Two identical shafts carry the mitre gears in a robot's wrist, at up to 5200 rpm and 0.75 N m. Measured from the point where the gears' axes cross, each shaft runs in two 8 × 19 × 6 mm bearings, at 25 to 31 and 39 to 45 mm, with a 12 mm lip seal between them. The gear, bore 8 mm, bears on the inner bearing through a spacer; a belt pulley or coupling, bore 8 mm, bears on the outer one. Both hubs have keyways for 2 mm keys and are clamped by end washers seated at 10 and 56.5 mm. One side is full of grease. At 300 robots a year, 600 are needed.

Since both places have the same bearings, seal and hub bores, one shaft serves both. It is turned from C45 and runs from 10.5 to 56 mm, 0.5 mm short of each washer's seat, so the end screws clamp the hubs and not the shaft.

A collar between the bearings is both their shoulder and the seal's track: 10.5 mm at its ends, so that it touches only the inner rings, and 12 mm under the lip. The track is induction-hardened to 52 HRC and ground, because a lip wears soft steel.

The journals are ground to 8.009 mm for a light press fit; the ends are 7.99 mm, so hubs slide on. Each end has an M3 thread 7 mm deep and a key seat 1.2 mm deep for an 8 mm key. At 0.75 N m torsion gives the plain shaft under 8 MPa. The mitre gear's tooth load of about 90 N, 20 mm from the bearing, bends it to about 36 MPa, and C45 bears even three times that.

The model, in FreeCAD:

```python
"""Gear shaft."""

import math
import FreeCAD as App
import Part
from FreeCAD import Vector

PITCH = {3: 0.5, 4: 0.7, 5: 0.8, 6: 1, 8: 1.25, 10: 1.5, 12: 1.75, 16: 2}
JOURNAL_GRIP = 0.009  # added to a bearing's journal

MOTOR_SHAFT, MOTOR_SHAFT_L, MOTOR_KEY = 8, 12, 2
KEY_L = 8
KEY_SEAT = 1.2
KEY_LAND = 0.75
SMALL_END_THREAD = 7
FORK_Y = 44
SHAFT_BEARING = (8, 19, 6)
SHAFT_SEAL = (12, 19, 5)
SHAFT_BEARINGS_AT, SHAFT_ENDS = (25, 39), (10.5, FORK_Y + MOTOR_SHAFT_L)


def turned(profile):
    """The solid of revolution about z of a closed (diameter, z) profile."""
    points = [Vector(d / 2, 0, z) for d, z in profile]
    face = Part.Face(Part.makePolygon(points + points[:1]))
    return face.revolve(Vector(0, 0, 0), Vector(0, 0, 1), 360)


def tapped(d, depth):
    """Threads, drilled three pitches deeper than they are cut."""
    pitch = PITCH[d]
    core, end = round(d - pitch + 0.01, 1), -depth - 3 * pitch
    point = math.tan(math.radians(20)) / 2
    return turned([(0, end - point * core), (core, end), (core, -depth), (d, -depth), (d, 1), (0, 1)])


def key_slot(z):
    """A straight milled slot, round about its two end points."""
    x, r = MOTOR_SHAFT / 2 - KEY_SEAT, MOTOR_KEY / 2
    low, high = z - KEY_L / 2 + r, z + KEY_L / 2 - r
    outline = Part.Wire([
        Part.LineSegment(Vector(x, r, low), Vector(x, r, high)).toShape(),
        Part.Arc(Vector(x, r, high), Vector(x, 0, high + r), Vector(x, -r, high)).toShape(),
        Part.LineSegment(Vector(x, -r, high), Vector(x, -r, low)).toShape(),
        Part.Arc(Vector(x, -r, low), Vector(x, 0, low - r), Vector(x, r, low)).toShape(),
    ])
    return Part.Face(outline).extrude(Vector(KEY_SEAT + 0.5, 0, 0))


SHAFT_COLLAR = (SHAFT_BEARINGS_AT[0] + SHAFT_BEARING[2], SHAFT_BEARINGS_AT[1])
JOURNAL, SHAFT_END_D = SHAFT_BEARING[0] + JOURNAL_GRIP, SHAFT_BEARING[0] - 0.01  # m5 under the bearings, g6 under gear and pulley
JOURNAL_ENDS = (SHAFT_BEARINGS_AT[0] + 1, SHAFT_BEARINGS_AT[1] + SHAFT_BEARING[2] - 1)
SHAFT_TRACK, SHAFT_SHOULDER_D = (SHAFT_COLLAR[0] + 1, SHAFT_COLLAR[1] - 2), 10.5
EDGE = 0.3
GEAR_SHAFT = (
    (0, SHAFT_ENDS[0]),
    (SHAFT_END_D - 2 * EDGE, SHAFT_ENDS[0]),
    (SHAFT_END_D, SHAFT_ENDS[0] + EDGE),
    (SHAFT_END_D, JOURNAL_ENDS[0] - 1),
    (JOURNAL, JOURNAL_ENDS[0]),
    (JOURNAL, SHAFT_COLLAR[0]),
    (SHAFT_SHOULDER_D, SHAFT_COLLAR[0]),
    (SHAFT_SEAL[0], SHAFT_TRACK[0]),
    (SHAFT_SEAL[0], SHAFT_TRACK[1]),
    (SHAFT_SHOULDER_D, SHAFT_COLLAR[1]),
    (JOURNAL, SHAFT_COLLAR[1]),
    (JOURNAL, JOURNAL_ENDS[1]),
    (SHAFT_END_D, JOURNAL_ENDS[1] + 1),
    (SHAFT_END_D, SHAFT_ENDS[1] - EDGE),
    (SHAFT_END_D - 2 * EDGE, SHAFT_ENDS[1]),
    (0, SHAFT_ENDS[1]),
)
KEY_FROM_END = KEY_LAND + KEY_L / 2
SHAFT_KEYS = (SHAFT_ENDS[0] + KEY_FROM_END, SHAFT_ENDS[1] - KEY_FROM_END)


def make_gear_shaft():
    shaft = turned(GEAR_SHAFT)
    for z in SHAFT_KEYS:
        shaft = shaft.cut(key_slot(z))
    end_screw = tapped(3, SMALL_END_THREAD)
    bottom = end_screw.rotated(Vector(0, 0, 0), Vector(1, 0, 0), 180).translated(Vector(0, 0, SHAFT_ENDS[0]))
    top = end_screw.translated(Vector(0, 0, SHAFT_ENDS[1]))
    return shaft.cut(bottom).cut(top)


result = make_gear_shaft()
Part.show(result)
```
